A pin to carry an idler gear on the side of a robot's wrist housing, in oil under a cover. The housing's face is the datum. Into it goes an 18 mm reamed hole, 19 mm deep and blind. Outward come a 2 mm shim ring (20 × 28 mm), then a double-row ball bearing, 20 × 47 × 20.6 mm, whose inner ring has to be held against the shim. The cover's ceiling is 27.8 mm from the face.

The gear's teeth are centred 15 mm out. Driver and driven wheel stand on opposite sides, so their tooth forces add up to about 1,400 N at peak, in either direction, at up to 1,320 rpm. The pin must come out again from the front. 250 a year.

With a blind hole and only 5 mm between bearing and cover there is no room for a nut. The pin therefore holds by a press fit and has a thin head: 26 mm across and 2.5 mm thick, enough to bear on the inner ring. It ends 25.1 mm above the housing.

The shank is 18.05 mm in the 18 mm hole. At the housing's face it takes 1,400 N × 15 mm / 573 mm³ = 37 MPa, which 42CrMo4 bears easily. The bearing's seat is ground to 20.01 mm. It stops 0.5 mm short of the housing, so that the head, and not this step, comes to rest first and clamps ring and shim.

The pin is turned from bar. An M10 thread in the head, 15 mm deep, takes a puller screw of class 12.9, which bears 56 kN. The 0.05 mm of interference presses on the housing's ductile iron with about 250 MPa, over π × 18 mm × 18 mm = 1,018 mm². At a friction of 0.12 to 0.15 the pin takes 31 to 38 kN to draw, and an M8 screw would bear only 21 kN in class 8.8 and 35 kN in class 12.9. The drilled hole ends 4.5 mm short of the housing's face, so the pin is solid where it bends most.

CAD program (CadQuery, mm):

```python
"""Idler pin. The housing's face is at z = -140, and outward is -z."""

import math
import cadquery as cq

SNUG, HEAVY = 0.01, 0.05  # interference, from a bearing's ring up to a gear that is shrunk on
DRILL_POINT = 118
EDGE = 0.3

BEARING_BORE, BEARING_OUTSIDE, BEARING_WIDTH = 20, 47, 20.6  # 3204 C3, double-row ball
BEARING_SHOULDER = round(BEARING_BORE + (BEARING_OUTSIDE - BEARING_BORE) * 0.24)

WRIST_FACE = 140
IDLER_SHANK = 18
IDLER_SHIM, IDLER_HEAD = (20.1, 28, 2), 2.5
IDLER_Y = -WRIST_FACE - IDLER_SHIM[2] - BEARING_WIDTH

# head, bearing journal and shank
pin = (
    cq.Workplane("XY", origin=(0, 0, IDLER_Y - IDLER_HEAD))
    .circle(BEARING_SHOULDER / 2)
    .extrude(IDLER_HEAD)
    .edges("%CIRCLE")
    .chamfer(EDGE)
    .faces(">Z")
    .workplane()
    .circle((BEARING_BORE + SNUG) / 2)
    .extrude(-WRIST_FACE - 0.5 - IDLER_Y)
    .faces(">Z")
    .edges()
    .chamfer(EDGE)
    .faces(">Z")
    .workplane()
    .circle((IDLER_SHANK + HEAVY) / 2)
    .extrude(18 + 0.5)
    .faces(">Z")
    .edges()
    .chamfer(EDGE)
)

# puller thread, for a screw of class 12.9: the fit takes up to 38 kN to draw
size, length, pitch = 10, 15, 1.5
drill = round(size - pitch + 0.01, 1)
depth = length + 2 * pitch
point = drill / 2 / math.tan(math.radians(DRILL_POINT / 2))
puller = (
    cq.Workplane("XZ", origin=(0, 0, IDLER_Y - IDLER_HEAD))
    .polyline([
        (0, -0.5),
        (size / 2, -0.5),
        (size / 2, length),
        (drill / 2, length),
        (drill / 2, depth),
        (0, depth + point),
    ])
    .close()
    .revolve(360, (0, 0, 0), (0, 1, 0))
)

result = pin.cut(puller)
```
